- Rear wall of a small dial gauge for ultra-high-purity gas. It joins the gas inlet to a pressure-sensing foil and closes the case.
- Datum: the inlet's Ø8.9 shoulder, z = 0, forward positive. All parts share one axis.
- Inlet tube, 316L: Ø7.96 outside, 4.6 bore, ending at z = 2.
- Foil: Ø19.16, rear face at z = 2.8. Its centre moves 0.173 mm back.
- Plate in front of the foil: skirt Ø19.2 inside, Ø19.8 outside, reaching back to z = 2.48; Ø22 flange from z = 4.08.
- Case: bore 25, rear edge at z = 0.8.
- Spacer ring, Ø23 to Ø24.9, rests at z = 1.8.
- Loads: 0.3 MPa, full vacuum, and 200 N sideways at z = 10.25.
- Gas side: metal only, no open gaps, under 0.5 cm³ between tube and foil.
- A slow foil leak must not pressurise the case.
- Outside diameter at most 30 mm; 3,000 a year.

The gas side decides most of this part. It is turned from 316L, which welds to the inlet tube, and its wetted faces are electropolished.

The tube enters an 8 mm hole and is welded from the gas side, which closes the gap round it. A well 11 mm wide and 0.4 mm deep keeps that bead below the chamber floor. The chamber is 18.4 mm wide and 0.4 mm deep, so the foil keeps 0.4 - 0.173 = 0.23 mm at full vacuum. Together they hold π x (9.2² + 5.5²) x 0.4 = 144 mm³.

The foil rests on a lip only 0.38 mm wide. One seam through the 0.3 mm skirt can fuse all of it, leaving no lap.

A hand puts 200 x 10.25 = 2,050 N·mm into the 2 mm floor round the tube; this needs a test.

A 24.96 mm spigot centres the case. A 1 mm vent, 10.8 mm off the axis, opens between skirt and spacer.

The model, in CadQuery:

```python
"""Body."""

import cadquery as cq

PLAY = 0.04
EDGE = 0.2
TUBE_D = 8
RIM_D = 26.6
RIM_T = 0.8
RIM_R = 0.4
CASE_BORE = 25
CELL_D = 19.2
CHAMBER_D = 18.4
BODY_T, SPIGOT_END, CHAMBER_H, WELL_D, WELL_H = 2.8, 1.8, 0.4, 11, 0.4
TUBE_L = BODY_T - CHAMBER_H - WELL_H
VENT_D, VENT_AT = 1, (0, -10.8)
FOIL_D = CELL_D - PLAY

body = (
    cq.Workplane("XY")
    .circle(RIM_D / 2)
    .extrude(RIM_T)
    .faces("<Z")
    .edges()
    .fillet(RIM_R)
    .faces(">Z")
    .edges()
    .chamfer(EDGE)
)
# spigot for the case
body = (
    body.faces(">Z")
    .workplane()
    .circle((CASE_BORE - PLAY) / 2)
    .extrude(SPIGOT_END - RIM_T)
    .faces(">Z")
    .edges()
    .chamfer(EDGE)
)
# weld lip
body = body.faces(">Z").workplane().circle(FOIL_D / 2).extrude(BODY_T - SPIGOT_END)
# chamber
body = body.faces(">Z").workplane().circle(CHAMBER_D / 2).cutBlind(-CHAMBER_H)
# well: the inlet tube's weld bead stays under the chamber's floor
body = body.faces(">Z").workplane().circle(WELL_D / 2).cutBlind(TUBE_L - BODY_T)
body = body.faces(">Z").workplane().hole(TUBE_D)
# keeps the case at atmospheric pressure
body = body.faces(">Z").workplane().pushPoints([VENT_AT]).hole(VENT_D)

result = body
```
